A machine cabinet needs horizontal rails along its front and back, at top and bottom, 144 a year. Each spans 1,340 mm between the facing sides of two 80 mm square corner posts. Each post has an upright slot on the rail's centreline, and ways for a key 20 and 60 mm above the rail's underside. A 40 mm square upright meets the rail with its centre 270 mm from one post and must be clamped to it through the rail. An upper rail carries up to 1 kN of deck and guard, spread along it; a lower one carries the cabinet floor. Sheet panels hook into or lock behind the rails. The hall is dry and indoors.

The rail is a beam that must also accept panels and nuts anywhere along it, so I saw it from slotted 6063 profile and need no tooling. The section is 40 x 80 mm, set upright. With a second moment of about 84 cm⁴, 1 kN spread over 1,340 mm gives 167 N m and only 8 MPa.

Both cores are tapped M8, 24 mm deep, at each end. Two screws, 40 mm apart, have their heads in the post's slot in line with its key ways, and stop the rail from twisting. At 270 mm a 9 mm way runs through the full 80 mm for the upright's bolt. Its mouth is opened to 15 mm through the slot's lips, so the head bears on the slot's floor and stays below the surface. A 0.3 mm countersink takes off the burr.

The part in CadQuery (millimetres):

```python
"""Base front rail.

It lies along z, from the post that is 270 from the upright's centre; y is its height, with 0 halfway up.
The bolt's head goes in at +y and the upright meets the other side, so a lower rail is fitted with +y down.
"""

import cadquery as cq

CLEAR = 9
COUNTERBORE = 15
SHEET_BREAK = 0.3
BAR, SLOT, LIP, SLOT_INSIDE, SLOT_FLOOR, SLOT_DEPTH = 40, 8.2, 4, 20, 14, 11
HALF = BAR / 2
CORE = 6.8
CORE_TAP = 24
TAP = 8
WIDTH = 1500
BASE_BAR = 2 * BAR
FRONT_MULLION = 350

wall = WIDTH
mullion = FRONT_MULLION
length = wall - 2 * BASE_BAR

# A length of slotted profile along z
cores = [(0, -HALF), (0, HALF)]
taper = SLOT_DEPTH - (SLOT_INSIDE - SLOT_FLOOR) / 2
side = [(SLOT / 2, 0), (SLOT / 2, LIP), (SLOT_INSIDE / 2, LIP), (SLOT_INSIDE / 2, taper), (SLOT_FLOOR / 2, SLOT_DEPTH)]
mouths = [
    (0, -BAR, 0),
    (0, BAR, 180),
    (HALF, -HALF, 90),
    (HALF, HALF, 90),
    (-HALF, -HALF, -90),
    (-HALF, HALF, -90),
]

slot = cq.Workplane("XY").polyline(side + [(-x, y) for x, y in side[::-1]]).close().extrude(length)
hollows = (
    cq.Workplane("XY")
    .rect(BAR - 6, 15)
    .pushPoints(cores)
    .circle(CORE / 2)
    .rarray(BAR - 10, BASE_BAR - 10, 2, 2)
    .rect(6, 6)
    .extrude(length)
)

part = cq.Workplane("XY").rect(BAR, BASE_BAR).extrude(length).edges("|Z").fillet(2).cut(hollows)
for x, y, angle in mouths:
    part = part.cut(slot.rotate((0, 0, 0), (0, 0, 1), angle).translate((x, y, 0)))

# tapped ends
for z in (0, length - CORE_TAP):
    part = part.cut(cq.Workplane("XY", origin=(0, 0, z)).pushPoints(cores).circle(TAP / 2).extrude(CORE_TAP))

# A bolt passes down through the bar; its head goes through the lips and bears on the slot's floor.
top = BASE_BAR / 2
bolt_way = (
    cq.Workplane("YZ", origin=(0, 0, mullion - BASE_BAR))
    .polyline(
        [
            (top, 0),
            (top, COUNTERBORE / 2 + SHEET_BREAK),
            (top - SHEET_BREAK, COUNTERBORE / 2),
            (top - LIP - 1, COUNTERBORE / 2),
            (top - LIP - 1, CLEAR / 2),
            (-top, CLEAR / 2),
            (-top, 0),
        ]
    )
    .close()
    .revolve(360, (0, 0), (1, 0))
)

result = part.cut(bolt_way)
```
